The front corners of each shelf in a folding bookshelf rest on small brackets, fixed to side frames that swing. The bracket must carry the corner and stop the side from moving outward.

Datum: screw centre, on the bracket's seating face.
- Seat in the wood: 1 mm deep, 18.4 wide, with a round lower end 12 below the screw.
- Screw: 3.5 x 16, countersunk, 7 mm head.
- Shelf: underside 16 above, end 3 out from the seating face.
- Groove in the underside: 11 long and 9 deep, with its upright outer wall 14.5 out and its inner wall 22.5 out. The outer wall is upright only from 5 above the underside; below that it slopes at 45 degrees, to 9.5 out at the mouth.
- Folded, the bracket enters a pocket 28 wide, which allows 18.2 of reach and 10 above the level of the shelf's underside.
- Loads: 43 N down, and 37 N pulling the bracket off its seat at the groove.

120,000 a year, indoors, in sight.

At 120,000 a year a progressive die is worth its cost, so the bracket is one strip of 2.5 mm mild steel with two bends of 2 mm inside radius. It is tumbled and painted black.

The leg is 18 mm wide, with a round end that stands in the seat and takes the vertical load off the screw. The ledge keeps the full width to 11.5 mm out, which puts 8.5 mm of it under the shelf. Beyond that only a 6 mm tongue continues, to 18 mm, and turns up 8 mm as a lip. It fits the groove with room for the shelf to swell, and its outer face has 1 mm of play to the wall. The 18 mm reach also just clears the pocket.

The weakest place is the leg at the countersunk hole, where 11 mm of width is left: (37 x 24 + 43 x 10.25) / 11.5 = 116 MPa, about half the yield of S235. Exposed corners are rounded to 1.5 mm.

CAD program (FreeCAD, mm):

```python
"""Shelf clip. Origin at the screw's centre, on the bracket's seating face; y is up and z points under the shelf."""

import FreeCAD as App
import Part
from FreeCAD import Vector

CLIP_W = 18
CLIP_T = 2.5
CLIP_BEND_R = 2
CLIP_DROP, CLIP_TAIL, CLIP_HOLE_D = 16, 12, 4.2  # screw below the ledge, round end below the screw
CLIP_REACH, LEDGE_REACH, CLIP_CORNER_R = 18, 11.5, 1.5  # ledge under the shelf
LIP_W = 6
LIP_H = 8
SCREW_HEAD_D = 7


def edges_at(shape, points):
    """Edges whose midpoints lie at the given points."""
    return [
        e for e in shape.Edges
        if any(e.CenterOfMass.distanceToPoint(Vector(*p)) < 1e-4 for p in points)
    ]


lip_top = CLIP_DROP + LIP_H
section = [
    (-CLIP_TAIL, 0),
    (CLIP_DROP, 0),
    (CLIP_DROP, CLIP_REACH - CLIP_T),
    (lip_top, CLIP_REACH - CLIP_T),
    (lip_top, CLIP_REACH),
    (CLIP_DROP - CLIP_T, CLIP_REACH),
    (CLIP_DROP - CLIP_T, CLIP_T),
    (-CLIP_TAIL, CLIP_T),
]
wire = Part.makePolygon([Vector(-CLIP_W / 2, y, z) for y, z in section + section[:1]])
clip = Part.Face(wire).extrude(Vector(CLIP_W, 0, 0))
inner = [(0, CLIP_DROP - CLIP_T, CLIP_T), (0, CLIP_DROP, CLIP_REACH - CLIP_T)]
clip = clip.makeFillet(CLIP_BEND_R, edges_at(clip, inner))
outer = [(0, CLIP_DROP - CLIP_T, CLIP_REACH), (0, CLIP_DROP, 0)]
clip = clip.makeFillet(CLIP_BEND_R + CLIP_T, edges_at(clip, outer))

plan_points = [
    (-CLIP_W / 2, 0),
    (CLIP_W / 2, 0),
    (CLIP_W / 2, LEDGE_REACH),
    (LIP_W / 2, LEDGE_REACH),
    (LIP_W / 2, CLIP_REACH),
    (-LIP_W / 2, CLIP_REACH),
    (-LIP_W / 2, LEDGE_REACH),
    (-CLIP_W / 2, LEDGE_REACH),
]
wire = Part.makePolygon([Vector(x, lip_top, z) for x, z in plan_points + plan_points[:1]])
plan = Part.Face(wire).extrude(Vector(0, -2 * lip_top, 0))
corners = [(x, 0, LEDGE_REACH) for x in (-CLIP_W / 2, -LIP_W / 2, LIP_W / 2, CLIP_W / 2)]
plan = plan.makeFillet(CLIP_CORNER_R, edges_at(plan, corners))

clip = clip.common(plan)
lip_corners = [(x, lip_top, CLIP_REACH - CLIP_T / 2) for x in (-LIP_W / 2, LIP_W / 2)]
clip = clip.makeFillet(CLIP_CORNER_R, edges_at(clip, lip_corners))

left = Vector(-CLIP_W / 2, CLIP_W / 2 - CLIP_TAIL, 0)
right = Vector(CLIP_W / 2, CLIP_W / 2 - CLIP_TAIL, 0)
round_end = Part.Arc(left, Vector(0, -CLIP_TAIL, 0), right).toShape()
sides = Part.makePolygon(
    [
        right,
        Vector(CLIP_W / 2, lip_top + CLIP_W / 2, 0),
        Vector(-CLIP_W / 2, lip_top + CLIP_W / 2, 0),
        left,
    ]
)
outline = Part.Face(Part.Wire([round_end] + sides.Edges)).extrude(Vector(0, 0, CLIP_REACH))
clip = clip.common(outline)

hole = Part.makeCylinder(CLIP_HOLE_D / 2, CLIP_T)
countersink = Part.makeCone(
    0, SCREW_HEAD_D / 2, SCREW_HEAD_D / 2, Vector(0, 0, CLIP_T - SCREW_HEAD_D / 2)
)
clip = clip.cut(hole).cut(countersink).removeSplitter()

result = clip
Part.show(result)
```
